The right wing of a drone ends in an open shell: chord 255 mm, about 49 mm deep, skin 0.5 mm thick. This part closes it and is the first thing to touch when the aircraft is carried past a van door or tips over on landing. It is bonded to the skin and may use the first 20 mm inside it. Outward it may reach 130 mm from the joint. Air load at 3 g is about 30 N. It should add little weight so far from the middle, and its surface should run on from the wing's without a step. 100 are needed a year, for outdoor use.

The tip curves in every direction and is hollow, which rules out bent sheet. At 100 a year I sinter it in PA12, which takes knocks and needs no mould, and then paint it.

It reaches 130 mm beyond the joint. The chord shrinks from 255 mm to 59 mm while the section flattens, so the end is thin and round in plan. The wall is 1 mm at the joint and thickens near the end, to about 2.2 mm below and 1.3 mm on top; the nose and trailing edge are solid for a growing depth, because those edges take the blows.

A spigot with a 1.2 mm wall goes 15 mm into the panel, 0.1 mm clear for adhesive. The outside is drawn to the skin's outer face, so the joint is flush.

The part in FreeCAD (millimetres):

```python
"""Right wing tip.

x runs aft, y outboard from the aircraft's middle, z up from the inside of the wing's lower skin.
The tip's joint is at y = 1520; JOINT_Y is the other end of the wing panel.
"""

import math
import FreeCAD as App
import Part
from FreeCAD import Vector

GLUE = 0.1  # bond line
WING_SKIN = 0.5
EDGE_CUT = 0.6
WING_FOIL = [(10.8, 0, 84), (-5.9, 6.6, 15), (5.4, 16, 40), (14.6, 18.9, 106), (29.8, 19.5, 224), (54, 15.8, 406)]
JOINT_Y, JOINT_GAP = 630, 0.3
PANEL = ((JOINT_Y + JOINT_GAP, -145, 315), (1520, -118, 255))
TIP_ROWS = [(1520, -118, 137, 1), (1550, -112, 136, 0.97), (1577, -100, 135, 0.9), (1600, -82, 134, 0.8), (1619, -57, 133, 0.66), (1633, -27, 133, 0.51),
            (1642, 5, 132, 0.36), (1648, 40, 132, 0.2), (1650, 72, 131, 0.07)]  # span, nose, trailing edge, share of the thickness
TIP_WALLS, SPIGOT = [(1, 8, 0.6), (1.1, 9, 1.5), (1.2, 11, 2.3), (1.5, 15, 3.3), (1.9, 22, 5.5), (2.6, 34, 10)], 16  # inset, solid edge and solid nose of the cavity at the first six rows, before it is moved 1.9 outward; the rest is solid


def rounded_path(points, radii):
    """Lines through the points, with an arc at each inner corner."""
    edges, at = [], points[0]
    for a, p, b, r in zip(points, points[1:], points[2:], radii):
        u, v = (p - a).normalize(), (b - p).normalize()
        half = u.getAngle(v) / 2
        reach = r * math.tan(half)
        start, end = p - u * reach, p + v * reach
        middle = p + (v - u).normalize() * (r / math.cos(half) - r)
        edges += [Part.LineSegment(at, start).toShape(), Part.Arc(start, middle, end).toShape()]
        at = end
    return edges + [Part.LineSegment(at, points[-1]).toShape()]


def point_along(edges, share):
    """Point and direction at a share of the length of a path of lines and arcs."""
    left = share * sum(edge.Length for edge in edges)
    while len(edges) > 1 and left > edges[0].Length:
        left -= edges[0].Length
        edges = edges[1:]
    edge = edges[0]
    first, last = edge.ParameterRange
    at = first + (last - first) * left / edge.Length
    return edge.valueAt(at), edge.tangentAt(at)


def closed(edges):
    """A wire from a path, shut by a straight line."""
    start, end = edges[0].Vertexes[0].Point, edges[-1].Vertexes[-1].Point
    return Part.Wire([*edges, Part.LineSegment(end, start).toShape()])


def mould_line(foil, at, grow=0.0, cut=EDGE_CUT):
    """Corners and radii from the lower trailing edge round the nose to the upper one, grown outward from the skin's inside."""
    y, nose, chord = at
    corners = [Vector(nose + u * chord / 100, y, v * chord / 100) for u, v, _ in foil]
    edge = Vector(nose + chord, y, 0)
    points = [edge + (corners[0] - edge).normalize() * cut, *corners, edge + (corners[-1] - edge).normalize() * cut]
    normals = [(b - a).normalize().cross(Vector(0, 1, 0)) for a, b in zip(points, points[1:])]
    pairs = zip([normals[0], *normals], [*normals, normals[-1]])
    return [p + (a + b) * (grow / (1 + a.dot(b))) for p, (a, b) in zip(points, pairs)], [r + grow for *_, r in foil]


def aerofoil(foil, at, grow=-GLUE, cut=10.0):
    return Part.Face(closed(rounded_path(*mould_line(foil, at, grow, cut))))


def tip_section(row, grow, cut, draw_back=0.0):
    """The last aerofoil, shortened and flattened toward the line from its nose to its trailing edge."""
    y, nose, edge, share = row
    _, start, chord = PANEL[1]
    path = rounded_path(*mould_line(WING_FOIL, PANEL[1], 0, cut))
    spots = [0.0, 0.1, 0.2, 0.3, 0.36, 0.4, 0.425, 0.445, 0.46, 0.472, 0.484, 0.496, 0.51, 0.53, 0.56, 0.6, 0.65, 0.71, 0.77, 0.83, 0.91, 1.0]
    points, slope = [], WING_FOIL[1][1] / 100
    for spot in spots:
        p, direction = point_along(path, spot)
        normal = direction.cross(Vector(0, 1, 0))
        x = nose + draw_back + (p.x - start) * (edge - nose - draw_back) / chord
        points.append(Vector(x, y, (edge - x) * slope + (p.z - (start + chord - p.x) * slope) * share) + normal * grow)
    curve = Part.BSplineCurve()
    curve.interpolate(Points=points, Parameters=spots)
    return closed([curve.toShape()])


def make_right_wing_tip():
    at = PANEL[1]
    outside = [tip_section(row, WING_SKIN, EDGE_CUT).translated(Vector(0, GLUE, 0)) for row in TIP_ROWS]
    tip = Part.makeLoft(outside, True, False, False, 8)
    inside = [tip_section(row, WING_SKIN - wall, cut, by).translated(Vector(0, 2, 0)) for row, (wall, cut, by) in zip(TIP_ROWS, TIP_WALLS)]
    tip = tip.cut(Part.makeLoft(inside, True, False, False, 8))
    spigot = aerofoil(WING_FOIL, at).translated(Vector(0, 1, 0)).extrude(Vector(0, -SPIGOT, 0))
    tip = tip.fuse(spigot).removeSplitter()
    opening = aerofoil(WING_FOIL, at, -1.3, 18).translated(Vector(0, 4, 0)).extrude(Vector(0, -SPIGOT - 4, 0))
    return tip.cut(opening).removeSplitter()


result = make_right_wing_tip()
Part.show(result)
```
